A small trim hood finishes each lower corner of a painted steel panel at the tail of a cleaning robot; it carries no load and covers no mechanism. The panel is 2 mm thick and has two 3.8 mm holes for the hood, 44 mm apart on a level line, 35 mm above its lower edge and centred 40 mm from its side edge, and screws can be driven only from behind. The hood may not stand out past the robot's tail, 76 mm from the panel, nor hang below the panel; it is hosed down daily, and 600 are needed a year.

With 600 a year of one small shape, a simple two-part injection mould pays, and ABS takes the colour right through. The hood is 80 mm wide, 45 high and 40 deep, with even 2.5 mm walls.

It is open toward the panel and below, so water runs out and the core draws straight off the panel side. The flanks lean by nearly 2° for that. From a short ledge at the top, the roof slopes down toward the rear and sheds water.

Because the screws come from behind, two bosses run from the panel's face into the sloping wall. They take 3.5 mm tapping screws; a 13 mm screw bites 11 mm after the sheet. Their holes taper and stop at the wall, so no hole shows outside. But the bosses are 2.3 mm thick where they meet the 2.5 mm wall, and over 1.5 mm leaves sink marks on the roof; the mould needs a grain on the roof to hide them, but none on the flanks, which lean too little to draw off a grain without scuffs. The lower edge ends 1 mm above the panel's.

The part in build123d (millimetres):

```python
"""Bay wedge. A small hood for each lower corner of the panel at the robot's tail.
x = 0 is the panel's rear face, and the hood stands out toward -x; y = 0 is the hood's middle, and the panel's lower edge lies at z = 200."""

import math
from build123d import *

UP = (0, 0, 1)
DOWN = (0, 0, -1)
AHEAD = (1, 0, 0)
LEFT = (0, 1, 0)
SIDES = (-1, 1)  # right, left
CUT = Mode.SUBTRACT


def sin(a):
    return math.sin(math.radians(a))


def cos(a):
    return math.cos(math.radians(a))


def at(point, z=UP, x=None):
    """A place with its z axis along z."""
    z = Vector(z).normalized()
    x = Vector(x or (AHEAD if abs(z.X) < 0.8 else LEFT))
    return Location(Plane(point, x - z * x.dot(z), z))


def outline(corners):
    """A face through corners (u, v) or (u, v, radius)."""
    points = [Vector(c[0], c[1]) for c in corners]
    runs = []
    for k, (corner, p) in enumerate(zip(corners, points)):
        r = corner[2] if len(corner) > 2 else 0
        a, b = (points[k - 1] - p).normalized(), (points[(k + 1) % len(points)] - p).normalized()
        half = a.get_angle(b) / 2
        lead = r * cos(half) / sin(half)
        runs.append((p + a * lead, p + (a + b).normalized() * (r / sin(half) - r), p + b * lead) if r else (p, p, p))
    edges = []
    for (a, m, b), following in zip(runs, runs[1:] + runs[:1]):
        if (a - b).length > 1e-6:
            edges.append(Edge.make_three_point_arc(a, m, b))
        if (b - following[0]).length > 1e-6:
            edges.append(Edge.make_line(b, following[0]))
    face = Face(Wire(edges))
    return face if face.normal_at().Z > 0 else -face


def block(xs, ys, zs, r=0.0, grow=0.0):
    """A box between limits, with all edges rounded; grow moves every face outward."""
    box = Solid.make_box(*(b - a + 2 * grow for a, b in (xs, ys, zs)), Plane((xs[0] - grow, ys[0] - grow, zs[0] - grow)))
    return box.fillet(r + grow, box.edges()) if r else box


def prism(face, plane, length):
    return Solid.extrude(plane * face, plane.z_dir * length)


BAY_WALL, WEDGE_Y = 2.5, 200
WEDGE_SCREWS = [(s * WEDGE_Y + dy, 235) for s in SIDES for dy in (-22, 22)]


def visor(side, plan, r, low):
    """A cover that stands off the bay's panel at x = 0, from its side view and its plan; its underside rises by 3 degrees from the height low."""
    solid = prism(outline(side), Plane.XZ.offset(-150), 300) & prism(outline([(x, s * y) for s, (x, y) in zip((-1, -1, 1, 1), plan + plan[::-1])]), Plane.XY, 400)
    solid = solid.solids()[0]
    solid = solid.fillet(r, [e for e in solid.edges() if abs(e.center().Y) > 1 and e.center().Z > 101 and e.center().X < -0.1])
    return solid.cut(at((0, 0, low), (sin(3), 0, cos(3))) * block((-200, 200), (-200, 200), (-200, 0)))


def screw_bosses(form, points):
    """Bosses on the panel's face that run into the cover's wall, with holes for 3.5 mm tapping screws, in the part at hand."""
    places = [at((0, y, z), AHEAD) for y, z in points]
    add([place * Solid.make_cone(3.7, 3.4, 30, Plane.XY.offset(-30)) & form(1) for place in places])
    add([place * Solid.make_cone(1.5, 1.2, 30, Plane(origin=(0, 0, 0), z_dir=DOWN)) & form(BAY_WALL) for place in places], mode=CUT)


def wedge_form(w=0.0):
    return visor([(w - 40, 100), (w - 40, 213 - 0.4 * w, 7 - w), (0.4 * w - 15, 245 - w, 7 - w), (0, 246 - w), (0, 100)], [(0, 40 - w), (-50, 38.5 - w)], 4 - w, 201)


with BuildPart() as p:
    add(wedge_form())
    add(wedge_form(BAY_WALL), mode=CUT)
    screw_bosses(wedge_form, [(s * 22, WEDGE_SCREWS[0][1]) for s in SIDES])

result = p.part
```
